- Pivot between a levelling rod's yoke and an ear of a robot's wrist housing. Two per robot, 200 a year.
- Datum: the ear's outer face. The ear is cast aluminium with an M16 thread right through its wall. The wall's back slopes: it is 18.6 mm thick on the thread's axis, and 16.5 to 20.8 mm from one side of the thread to the other. There is free room behind it.
- The yoke's arm starts 1 mm out from the ear. It has a plain bronze bush, 22 mm bore and 20 mm long, then a recess 31 mm across out to its outer face at 25 mm.
- The yoke swings slowly at every stroke and must not bind or slide off.
- Up to 3 kN across the pin, at the middle of the bush.
- Nothing may project beyond the yoke, and the pin must come out from outside.

The pin works as a cantilever, so I make it a shoulder screw in 42CrMo4, turned from bar. The shoulder is 22 mm in diameter with 0.03 mm of clearance in the bush, and 21.2 mm long. It tightens against the ear, not the yoke, and leaves the bush 0.2 mm of end play under the head. The swinging yoke can rub on the head and work the screw loose, so the pin is torqued and its thread set with medium threadlocker.

The head is 30 mm across and ends 25 mm out, flush with the yoke. It is only 3.8 mm thick, so the 10 mm hexagon socket goes on down into the shoulder.

The M16 end is 20 mm long, 16 mm of it threaded. The ear takes 12.5 mm of that thread all round, 14.6 mm on the axis, and the tip stands up to 3.5 mm out into the room behind. Behind the shoulder a 13 mm undercut lets the shoulder seat fully. This is the weakest section: 3 kN x 15 mm gives about 210 MPa even if the shoulder's seat lends no support, which is why mild steel is out. The load on the bush is 3,000 / (22 x 20) = 7 MPa.

CAD program (CadQuery, mm):

```python
"""Yoke pin. A shoulder screw whose head lies flush in the yoke."""

import math

import cadquery as cq

SLIP = 0.03
EAR_Y = 85
YOKE_Y = (86, 110)
YOKE_PIN, YOKE_BUSH, YOKE_HEAD, YOKE_PLAY, YOKE_THREAD, YOKE_KEY = 22, (25, 20), 30, 0.2, (16, 20), 10

YOKE_SHOULDER, YOKE_PIN_TOP = YOKE_Y[0] + YOKE_BUSH[1] + YOKE_PLAY - EAR_Y, YOKE_Y[1] - EAR_Y

(d, long), r = YOKE_THREAD, (YOKE_PIN - SLIP) / 2
p = (
    cq.Workplane("XZ")
    .polyline([
        (0, -long), (d / 2 - 1.5, -long), (d / 2, -long + 1.5),
        (d / 2, -4), (d / 2 - 1.5, -4), (d / 2 - 1.5, 0),
        (r - 0.3, 0), (r, 0.3), (r, YOKE_SHOULDER),
        (YOKE_HEAD / 2, YOKE_SHOULDER), (YOKE_HEAD / 2, YOKE_PIN_TOP - 0.5),
        (YOKE_HEAD / 2 - 0.5, YOKE_PIN_TOP), (0, YOKE_PIN_TOP),
    ])
    .close()
    .revolve(360, (0, 0), (0, 1))
)

top = cq.Workplane("XY", origin=(0, 0, YOKE_PIN_TOP))
p = p.cut(top.circle(YOKE_KEY / 2).extrude(-9))

top = cq.Workplane("XY", origin=(0, 0, YOKE_PIN_TOP))
p = p.cut(top.polygon(6, (YOKE_KEY + 0.05) / math.cos(math.pi / 6)).extrude(-6))

result = p
```
